Floor plate of a 50 kg indoor robot, 100 a year. Datum: plate centre; x sideways, y back.

- Shell round it: rounded square, 534 mm inside.
- Four castors with M10 stems at (±130, ±206); up to 245 N each.
- Four M8 columns at (±165, ±125) carry the upper body.
- Wheel guides: M6 at (±187, ±46).
- Wheels 140 × 45 mm at x ±230, with axles and leads reaching in to x 148, come out downward. A clamp under each axle, at x 187 and 70 mm long in y, must strike the plate to end the wheel's upward travel; the 40 mm lug above it must pass.
- Electronics, 150 mm wide, y −215 to −33, come out downward; their tray has M4 screws at (±88, −125) and (±88, −45).
- Battery rails: 3 mm screws at (±66, 45) and (±66, 225). Battery brackets: M4 at (±93, 147), (±93, 195) and (±10, 10).
- Dust and wet floors.

Everything bolts to a flat plate, so this is a single laser-cut sheet, tapped in a jig and powder coated against wet floors. Steel suits it, as weight this low helps the robot to stand.

The worst bending runs from a castor to the nearest column, 88 mm away. Taking a strip 100 mm wide, 245 × 88 / (100 × 4² / 6) = 81 MPa at 4 mm, against a yield of 235. At 2 mm it would be 323 MPa.

The outline is 514 mm across, 10 mm clear of the shell. Each wheel well has three widths: 150 mm for the wheel, 54 mm for axle and lug, and 14 mm for the leads. The 70 mm clamp can't pass the 54 mm part, so it strikes the plate with 8 mm at each end. The front opening, 154 × 190 mm, lets the electronics down. A second opening lies between the battery rails.

The part in CadQuery (millimetres):

```python
"""Chassis plate. Its z counts from the floor, and its underside lies at 68. Electronics and wheels come out downward through its openings."""

import math
import cadquery as cq

FULLNESS = 2.6  # the shell round the plate is a superellipse in plan
CLEAR = {2: 2.4, 2.5: 2.9, 3: 3.4, 4: 4.5, 5: 5.5, 6: 6.6, 8: 9, 10: 11}
CHASSIS_Z, CHASSIS_T, CHASSIS_HALF = 68, 4, 257
TRACK = 460
CARRIER_X = 187
CARRIER_T = 30
LUG_HALF = 20
GUIDE_Y = 46
POST_X, POST_Y = 165, 125
CASTOR_X = 130
CASTOR_Y = 206
BATTERY = (190, 150, 88)
BATTERY_Y = 120
SLIDE_X = 66
SLIDE_W = 15
SLIDE_SCREWS = (20, 200)
STRAP_TOE = 103
STRAP_SCREWS = [(x, s * (STRAP_TOE - 10)) for x in (27, 75) for s in (-1, 1)]
STOP_SCREWS = [(BATTERY[0] / 2 + 15, y) for y in (-10, 10)]
DRIVE_WAY, DRIVE_TRAY_SCREWS = (77, -220, -30), [(x, y) for x in (-88, 88) for y in (-125, -45)]  # half width, front and back of the opening


def sin(degrees):
    return math.sin(math.radians(degrees))


def cos(degrees):
    return math.cos(math.radians(degrees))


def corners(x, y):
    return [(i * x, j * y) for i in (-1, 1) for j in (-1, 1)]


def reach(a, b, n, angle):
    """Radius of a superellipse with half axes a and b, at an angle from a."""
    return (abs(cos(angle) / a) ** n + abs(sin(angle) / b) ** n) ** (-1 / n)


def plate_outline(half):
    """Eight arcs that follow the shell's rounded square."""
    diagonal = reach(half, half, FULLNESS, 45) - 1
    corner = 0.66 * half
    centre = (diagonal - corner) * cos(45)
    side = ((half - centre) ** 2 + centre**2 - corner**2) / (2 * (half - centre - corner))
    turn = math.degrees(math.atan2(centre, centre - half + side))
    x, y = centre + corner * cos(turn), centre + corner * sin(turn)
    d = diagonal * cos(45)
    return (
        cq.Workplane("XY", origin=(0, 0, CHASSIS_Z))
        .moveTo(x, -y)
        .threePointArc((half, 0), (x, y))
        .threePointArc((d, d), (y, x))
        .threePointArc((0, half), (-y, x))
        .threePointArc((-d, d), (-x, y))
        .threePointArc((-half, 0), (-x, -y))
        .threePointArc((-d, -d), (-y, -x))
        .threePointArc((0, -half), (y, -x))
        .threePointArc((d, -d), (x, -y))
        .close()
    )


def opening(width, length, y, radius):
    """A rounded rectangle through the plate, centred on x = 0."""
    return (
        cq.Workplane("XY", origin=(0, y, CHASSIS_Z))
        .rect(width, length)
        .extrude(CHASSIS_T)
        .edges("|Z")
        .fillet(radius)
    )


def on_battery(spots):
    """From along and across the battery to the chassis."""
    return [(-across, BATTERY_Y + along) for along, across in spots]


SLIDE_FRONT = BATTERY_Y - BATTERY[0] / 2
SLIDE_SPOTS = [(s * SLIDE_X, SLIDE_FRONT + y) for s in (-1, 1) for y in SLIDE_SCREWS]

inner, outer = CARRIER_X - CARRIER_T / 2 - 4, CHASSIS_HALF + 20
points = [(inner - 24, -7), (inner, -7), (inner, -LUG_HALF - 7), (TRACK / 2 - 27, -LUG_HALF - 7), (TRACK / 2 - 27, -75), (outer, -75)]
points += [(x, -y) for x, y in reversed(points)]
lug_corners = cq.selectors.BoxSelector(
    (inner - 1, -LUG_HALF - 8, CHASSIS_Z), (TRACK / 2 - 26, LUG_HALF + 8, CHASSIS_Z + CHASSIS_T)
)
well = (
    cq.Workplane("XY", origin=(0, 0, CHASSIS_Z))
    .polyline(points)
    .close()
    .extrude(CHASSIS_T)
    .edges("|Z")
    .edges(lug_corners)
    .fillet(3)
    .edges("|Z and <X")
    .fillet(4)
    .edges("|Z and (<Y or >Y)")
    .fillet(5)
)

half, front, back = DRIVE_WAY
plate = (
    plate_outline(CHASSIS_HALF)
    .extrude(CHASSIS_T)
    .cut(well)
    .cut(well.rotate((0, 0, 0), (0, 0, 1), 180))
    .cut(opening(2 * SLIDE_X - SLIDE_W, BATTERY[0], BATTERY_Y, 15))
    .cut(opening(2 * half, back - front, (front + back) / 2, 3))
)

for d, spots in [
    (CLEAR[8], corners(POST_X, POST_Y)), (CLEAR[6], corners(CARRIER_X, GUIDE_Y)), (CLEAR[10], corners(CASTOR_X, CASTOR_Y)),
    (CLEAR[3], SLIDE_SPOTS), (4, on_battery(STRAP_SCREWS + [(-x, y) for x, y in STOP_SCREWS]) + DRIVE_TRAY_SCREWS),
]:
    plate = plate.faces(">Z").workplane(origin=(0, 0, 0)).pushPoints(spots).hole(d)

result = plate
```
